What it does: connects a hose to an air gripper and fixes the speed of the stroke, with nothing for the user to adjust.

- Inner side: a G1/8 port in an aluminium housing, threaded 8.5 mm deep, with a flat sealing ring 13 mm across and 1 mm thick on its face.
- Outer side: the user's G1/8 hose fitting, or a screw plug with 6 mm of thread.
- It may stand at most 18 mm out of the sealing ring.
- Air: 2 to 8 bar, filtered. Each stroke fills or empties about 125 cm³ and should take under 0.6 s at 6 bar, yet not slam.
- Tightened with an ordinary spanner; 5 to 90 °C.
- 1,200 a year.

One turned piece can carry both threads and the orifice. Free-cutting brass from hexagon bar suits that: the spanner flats come with the bar, and nickel plating protects it.

The hexagon is 13 mm across flats, as wide as the sealing ring, and 13 mm long. The G1/8 socket leaves 1.6 mm of wall at the flats. It has 7.5 mm of thread for the plug's 6, over a drilled depth of 10.

The inner nipple is 8 mm long. The ring takes 1 mm, so 7 mm enter the port and it doesn't bottom. A relief of 8.4 mm diameter behind the thread lets the hexagon pull down flat on the ring.

A 1.65 mm hole joins the two ends. I estimate a stroke of just under half a second with it; a trial batch must confirm that. The hexagon's corners have no grooves: a notched hexagon is the usual mark of a left-hand thread, and both threads here are right-handed. Someone undoing a notched fitting could tighten it instead and twist it off at the relief, leaving the nipple stuck in the port.

The model, in build123d:

```python
"""Throttle fitting. G1/8 outside and inside; z = 0 is the face on the sealing ring."""

from math import cos, radians, tan
from build123d import *

M5, M8, M10, G18 = 5, 8, 10, 9.73  # G18 is G1/8 to ISO 228
TAP_DRILL = {M5: 4.2, M8: 6.8, M10: 8.5, G18: 8.8}
LEAD = 0.5  # lead-in chamfer
BREAK = 0.3  # edge break
HEX_AF, HEX_L, HEX_CHAMFER = 13, 13, 0.8
NIPPLE_L, NIPPLE_LEAD, RELIEF_L, RELIEF_D, SOCKET_THREAD, SOCKET_DRILLED = 8, 0.6, 1.5, 8.4, 7.5, 10
ORIFICE_D = 1.65  # the jaws close in about 0.46 s, and open a little faster
UP = (Align.CENTER, Align.CENTER, Align.MIN)
DOWN = (Align.CENTER, Align.CENTER, Align.MAX)


def hole(d, depth, lead=0):
    """A hole with a chamfered mouth, down from each active location."""
    Cylinder(d / 2, depth, align=DOWN, mode=Mode.SUBTRACT)
    if lead:
        Cone(d / 2, d / 2 + lead, lead, align=DOWN, mode=Mode.SUBTRACT)


def drilled_hole(d, depth):
    """A blind hole that ends in the drill's 118 degree point."""
    hole(d, depth)
    with Locations((0, 0, -depth)):
        Cone(0, d / 2, d / 2 / tan(radians(59)), align=DOWN, mode=Mode.SUBTRACT)


corner_r = HEX_AF / 2 / cos(radians(30))
with BuildPart() as part:
    Cylinder(corner_r + LEAD, HEX_L, align=UP)
    chamfer(part.edges().filter_by(GeomType.CIRCLE), LEAD + HEX_CHAMFER)
    with BuildSketch():
        RegularPolygon(corner_r, 6)
    extrude(amount=HEX_L, mode=Mode.INTERSECT)
    Cylinder(RELIEF_D / 2, RELIEF_L, align=DOWN)
    with Locations((0, 0, -NIPPLE_L)):
        Cylinder(G18 / 2, NIPPLE_L - RELIEF_L, align=UP)
    chamfer(part.edges().sort_by(Axis.Z)[0], NIPPLE_LEAD)
    with Locations((0, 0, HEX_L)):
        hole(G18, SOCKET_THREAD, BREAK)
        drilled_hole(TAP_DRILL[G18], SOCKET_DRILLED)
        hole(ORIFICE_D, HEX_L + NIPPLE_L)

result = part.part
```
